- Gives a hand-turned switch eight stable positions, 45 degrees apart, all the way round.
- Sits on a 5 mm square shaft.
- Two steel rollers, 2.6 mm across and 5.4 mm long, press on it from opposite sides. At rest their axes are 7.27 mm from the shaft's, and a flat or a corner of the square shaft faces each roller squarely.
- Each is pushed inward with 15 N at rest, rising to 23 N when it is 2.1 mm further out.
- The rollers' carriers straddle the wheel with 5.7 mm between them, and reach in to 6.3 mm from the shaft axis.
- Runs between two walls 8.4 mm apart, with 9.5 mm bearing bores: 2.1 mm deep in front; 1.8 mm of depth is free behind.
- Torque at the knob, friction included: 0.2 to 0.6 N m. Greased.
- 100,000 a year.

Eight equal notches must hold a roller without play and push it home from near the crest. Each lobe therefore has two convex flanks of 4.5 mm radius that meet in a point, rounded to 0.4 mm, 8.1 mm from the axis.

At rest a roller touches two flanks, about 6.4 mm from the axis. It stays 0.6 mm clear of the hub between the lobes, so the flanks alone centre it.

Ten degrees out, the flank lifts a roller by 6.4 mm per radian. Two rollers at 19 N give 0.24 N m, which leaves room for friction below 0.6.

The wheel is moulded in PA6-GF30, parted at the lobes' face so that no seam crosses the rollers' path. The lobes are 5.4 mm wide. A 10.8 mm hub locates the wheel between the walls with 0.3 mm of play, and 9.2 mm journals stand 1.5 mm into the bearings. The square bore is tightest, 5.05 mm, at mid-length.

The model, in build123d:

```python
"""Star wheel."""

from build123d import *

DRAFT = 0.7
RUN = 0.3
SNUG = 0.05
POSITIONS = 8
STEP = 360 / POSITIONS
SHAFT_W = 5
SHAFT_KEY = 1.2
JOURNAL_D, JOURNAL_L, SHOULDER_D = 9.2, 1.5, 10.8
SOCKET_W = SHAFT_W + SNUG
DRUM_L = 10.5
DRUM_FLOOR = 2.1
DRUM_ROOM = DRUM_L - DRUM_FLOOR
WHEEL_W, LOBE_ROOT, LOBE_POINT, LOBE_FLANK, LOBE_CREST = 5.4, 5, 8.2, 4.5, 0.4  # width and radii


def polar(r, angle):
    return Vector(r, 0).rotate(Axis.Z, angle)


def drafted(sketch, height, angle=DRAFT):
    """A level sketch extruded up or down, its sides leaning in."""
    prisms = [Solid.extrude(face, (0, 0, height)) for face in sketch.faces()]
    foot = Plane(sketch.faces()[0].center(), z_dir=(0, 0, height))
    return [prism.draft([f for f in prism.faces() if abs(f.normal_at().Z) < 0.5], foot, angle) for prism in prisms]


def square_socket(mouth, bottom, keyed=False):
    """A drafted seat for the shaft, which it fits at the bottom."""
    with BuildSketch(Plane.XY.offset(bottom)) as square:
        Rectangle(SOCKET_W, SOCKET_W)
        if keyed:
            chamfer(square.vertices().sort_by_distance((SHAFT_W, SHAFT_W))[0], SHAFT_KEY)
    return drafted(square.sketch, mouth - bottom, -DRAFT)


def lobe_flank():
    """From the valley on +Y to the next point of the star wheel."""
    return RadiusArc(polar(LOBE_ROOT, 90), polar(LOBE_POINT, 90 + STEP / 2), -LOBE_FLANK)


flank = lobe_flank()
lobe = [flank, flank.mirror(Plane.YZ)]
with BuildPart() as wheel:
    with BuildSketch() as star:
        with BuildLine():
            add([side.rotate(Axis.Z, i * STEP) for i in range(POSITIONS) for side in lobe])
        make_face()
        fillet(star.vertices().sort_by_distance((0, 0))[POSITIONS:], LOBE_CREST)
    extrude(amount=WHEEL_W / 2, both=True)
    Cylinder(SHOULDER_D / 2, DRUM_ROOM - RUN)
    Cylinder(JOURNAL_D / 2, DRUM_ROOM + 2 * JOURNAL_L)
    for side in (1, -1):
        add(square_socket(side * (DRUM_ROOM / 2 + JOURNAL_L), 0), mode=Mode.SUBTRACT)

result = wheel.part
```
